- Keeps a long aluminium cover off a moving carriage when somebody leans on it.
- Datum: the carriage's top face. The cover's flat underside is 1.5 mm above it, in a band 11 mm wide centred about the glide.
- Elsewhere the carriage comes within 1 mm of the cover, so the glide must take the load before the cover has sunk that far.
- In normal running it should not rub.
- It sits in a blind hole in the carriage, 5 mm wide and 4 mm deep.
- Load: allow 100 N, sliding at 0.23 m/s for short spells.
- Dry or slightly greasy; 6,000 a year.

Brief sliding on aluminium under a light load suits acetal, moulded and parted under the head.

The head is 1.2 mm thick, which leaves 0.3 mm below the cover: clear in normal running, and in contact well before the 1 mm is used up. It is 9 mm wide and fits the 11 mm band. The flat on top is 5 mm across, so 100 N gives 100 / 19.6 = 5 MPa. Outside the flat the head slopes down 0.6 mm over 2 mm and rides under a sagging cover instead of catching it.

A 5.2 mm shank presses into the 5 mm hole. It is hollow, with a wall of just over 1 mm, so it yields to the 0.2 mm of press and moulds without a thick core. It is 3.5 mm long and does not reach the hole's floor, so the head always seats.

The model, in build123d:

```python
"""Cover glide. Runs just clear of the cover, and bears it off the carriage when something leans on it; the head stands on z = 0."""

from build123d import *

GLIDE_D = 9
GLIDE_T = 1.2
GLIDE_HOLE_D = 5
GLIDE_PRESS = 0.2
PLUG_L = 3.5


def turned(points):
    """The half section (radius, z) of a round piece."""
    with BuildSketch(Plane.XZ) as section:
        with BuildLine():
            Polyline(points, close=True)
        make_face()
    return section.sketch


head, shank = GLIDE_D / 2, (GLIDE_HOLE_D + GLIDE_PRESS) / 2
section = turned([(0, GLIDE_T), (head - 2, GLIDE_T), (head, GLIDE_T / 2), (head, 0), (shank, 0), (shank, 0.6 - PLUG_L), (shank - 0.3, -PLUG_L),
                  (shank - 1.1, -PLUG_L), (shank - 1.2, 0), (0, 0)])
with BuildPart() as glide:
    revolve(section, Axis.Z)

result = glide.part
```
